This carrier holds an optical encoder's light source and circuit board at the hot rear end of a motor, at up to about 85 °C. Make 10,000 a year. Heights are from the housing's end face, radii from the shaft axis.

- The housing offers a 26 mm centring bore, free for 1.9 mm, and two M2.5 threads at radius 16, at 0 and 180 degrees, for screws with 8 mm washers. The carrier must turn 4 degrees each way for timing.
- The board's underside is at 12.5. It is 1.6 thick, with 2.2 mm screws at radius 16.8, at 90, 210 and 330 degrees, and 2 mm locating holes at radius 17.6, at 68 (slotted) and 248.
- The light source has a 5.4 mm flange and is 5.2 tall. It stands at radius 11, at 270 degrees, with leads running outward.
- The 26 mm code disc turns from 9.2 to 10.2. Its hub is 13 mm across from 2.7 up and 16 mm from 8; the hub's set screw, at 5.4, needs a key from the side.
- Cover screws leave 41 mm across. The shaft is 8 mm thick.

The light source must line up with the sensor on the board, and both must keep their radius from the shaft, so a single moulding locates the two. Glass-filled PPS keeps its shape at 85 °C.

A 25.9 mm pilot, 1.5 mm deep, centres it in the housing. The screws pass through curved slots, 2.8 mm wide, which allow the 4 degrees of timing each way. The light source sits in a 5.45 mm socket on a ledge 3.2 mm up, which squares its beam to the disc. Its top is then at 8.4, 0.8 mm below the glass. The socket is open on the outer side for the leads.

Three 4.8 mm posts with tapered holes take the board's screws, and two 1.95 mm pegs locate it. The 40 mm outer wall is 1.5 mm thick at the floor and, with its draft, 1.2 mm at the rim, and is left open over two arcs of 77 degrees, round the base screws. A key reaches the hub's set screw through the same openings. The 11 mm bore clears the shaft.

The model, in CadQuery:

```python
"""Encoder base."""

import math
import cadquery as cq

MOULD_DRAFT = 0.7
RIM_DRAFT = 1
BOARD_T = 1.6
REAR_BEARING = (10, 26, 8)
BASE_SCREW_R, BASE_SCREW_ANGLES = 16, (0, 180)
BASE_D, BASE_H, BASE_WALL, BASE_FLOOR, BASE_BORE, BASE_PILOT_L, BASE_PILOT_PLAY = 40, 12.5, 1.4, 2, 11, 1.5, 0.1
BASE_BAYS = ((-20, 57), (123, 200))  # the wall is open round both screws, and lets a key reach the hub's set screw
BASE_ROUND = 0.5
TIMING_SLOT = 2.8
TIMING_ANGLE = 8
POST_R = 16.8
POST_ANGLES = (90, 210, 330)
POST_D = 4.8
POST_HOLE = 1.8
PEG_R = 17.6
PEG_ANGLES = (248, 68)
PEG_POST_D = 3.2
PEG_HOLE = 2
PEG_PLAY = 0.05
TRACK_R = 11
TRACK_ANGLE = 270
LED_FLANGE = 5.4
LED_Z = 3.2
LED_WIRE = 0.45
LED_PITCH = 2.54
SOCKET_H, SOCKET_WALL, SOCKET_LEDGE = 5.5, 0.9, 0.6


def polar(r, angle, centre=(0, 0)):
    return centre[0] + r * math.cos(math.radians(angle)), centre[1] + r * math.sin(math.radians(angle))


def circle_of(r, angles):
    return [polar(r, a) for a in angles]


def turned(*profile):
    """The solid of revolution about z of a (radius, z) profile."""
    return cq.Workplane("XZ").polyline(profile).close().revolve(360, (0, 0, 0), (0, 1, 0))


def room_outline(z, inset):
    """The inside of the wall, rounded into the posts, at height z and drawn in by inset."""
    wall = BASE_D / 2 - BASE_WALL
    c = wall - BASE_ROUND  # the rounds are centred on this radius
    bosses = [(a, POST_R, POST_D / 2) for a in POST_ANGLES] + [(a, PEG_R, PEG_POST_D / 2) for a in PEG_ANGLES]
    corners = []
    for angle, r, boss in sorted(bosses):
        half = math.acos((r**2 + c**2 - (boss + BASE_ROUND) ** 2) / (2 * r * c))
        lean = math.atan2(c * math.sin(half), c * math.cos(half) - r)
        corners.append((angle, r, boss, math.degrees(half), math.degrees(lean)))

    outline = cq.Workplane("XY", origin=(0, 0, z)).moveTo(*polar(wall - inset, corners[0][0] - corners[0][3]))
    for i, (angle, r, boss, half, lean) in enumerate(corners):
        following = corners[(i + 1) % len(corners)]
        leave = angle + half
        gap = (following[0] - following[3] - leave) % 360
        middle = 90 - (lean + half) / 2
        centre = polar(r, angle)
        outline = (
            outline
            .threePointArc(
                polar(BASE_ROUND - inset, angle + middle, polar(c, angle - half)),
                polar(boss + inset, angle - lean, centre),
            )
            .threePointArc(polar(r - boss - inset, angle), polar(boss + inset, angle + lean, centre))
            .threePointArc(
                polar(BASE_ROUND - inset, angle - middle, polar(c, angle + half)),
                polar(wall - inset, leave),
            )
            .threePointArc(polar(wall - inset, leave + gap / 2), polar(wall - inset, leave + gap))
        )
    return outline.close().val()


def timing_slot(angle):
    """A slot along the screw circle, through the floor."""
    start, end = angle - TIMING_ANGLE / 2, angle + TIMING_ANGLE / 2
    inner, outer = BASE_SCREW_R - TIMING_SLOT / 2, BASE_SCREW_R + TIMING_SLOT / 2
    return (
        cq.Workplane("XY")
        .moveTo(*polar(outer, start))
        .threePointArc(polar(outer, angle), polar(outer, end))
        .threePointArc(polar(TIMING_SLOT / 2, end + 90, polar(BASE_SCREW_R, end)), polar(inner, end))
        .threePointArc(polar(inner, angle), polar(inner, start))
        .threePointArc(polar(TIMING_SLOT / 2, start - 90, polar(BASE_SCREW_R, start)), polar(outer, start))
        .close()
        .extrude(BASE_FLOOR)
    )


def emitter_socket(bore, height, angle=0):
    """A wall round the emitter, open toward its leads."""
    plane = cq.Plane(
        origin=(*polar(TRACK_R, TRACK_ANGLE), BASE_FLOOR),
        xDir=(*polar(1, TRACK_ANGLE), 0),
        normal=(0, 0, 1),
    )
    leads = (
        cq.Workplane(plane)
        .center(LED_FLANGE / 2, 0)
        .rect(LED_FLANGE, LED_PITCH + LED_WIRE + 0.2)
        .extrude(height, taper=-angle)
    )
    return (
        cq.Workplane(plane)
        .circle(LED_FLANGE / 2 + SOCKET_WALL)
        .extrude(height, taper=angle)
        .cut(cq.Workplane(plane).circle(bore / 2).extrude(height, taper=-angle))
        .cut(leads)
    )


pilot = REAR_BEARING[1] - BASE_PILOT_PLAY
depth = BASE_H - BASE_FLOOR

base = cq.Workplane("XY").circle(BASE_D / 2).extrude(BASE_H, taper=RIM_DRAFT)

room = cq.Solid.makeLoft(
    [room_outline(BASE_FLOOR, depth * math.tan(math.radians(MOULD_DRAFT))), room_outline(BASE_H, 0)],
    True,
)
base = base.cut(cq.Workplane(obj=room))

for start, end in BASE_BAYS:
    bay = (
        cq.Workplane("XY", origin=(0, 0, BASE_H))
        .polyline([polar(TRACK_R, start), polar(BASE_D, start), polar(BASE_D, end), polar(TRACK_R, end)])
        .close()
        .extrude(-depth, taper=MOULD_DRAFT)
    )
    base = base.cut(bay)

base = base.union(
    turned(
        (pilot / 2, 0),
        (pilot / 2, 0.3 - BASE_PILOT_L),
        (pilot / 2 - 0.3, -BASE_PILOT_L),
        (pilot / 2 - BASE_WALL, -BASE_PILOT_L),
        (pilot / 2 - BASE_WALL - 0.1, 0),
    )
)
base = base.cut(cq.Workplane("XY").circle(BASE_BORE / 2).extrude(BASE_H / 2, both=True))

# the base turns in these slots to trim its timing to the winding
for angle in BASE_SCREW_ANGLES:
    base = base.cut(timing_slot(angle))

post_hole = cq.Solid.makeCone(POST_HOLE / 2 - 0.12, POST_HOLE / 2, depth)
for x, y in circle_of(POST_R, POST_ANGLES):
    base = base.cut(cq.Workplane(obj=post_hole).translate((x, y, BASE_FLOOR)))

peg_r = (PEG_HOLE - PEG_PLAY) / 2
peg = turned((0, 0), (peg_r, 0), (peg_r, BOARD_T), (peg_r - 0.3, BOARD_T + 0.5), (0, BOARD_T + 0.5))
for x, y in circle_of(PEG_R, PEG_ANGLES):
    base = base.union(peg.translate((x, y, BASE_H)))

base = base.union(emitter_socket(LED_FLANGE + PEG_PLAY, SOCKET_H - BASE_FLOOR, MOULD_DRAFT))
base = base.union(emitter_socket(LED_FLANGE - 2 * SOCKET_LEDGE, LED_Z - BASE_FLOOR))  # the ledge squares the beam to the disc

result = base
```
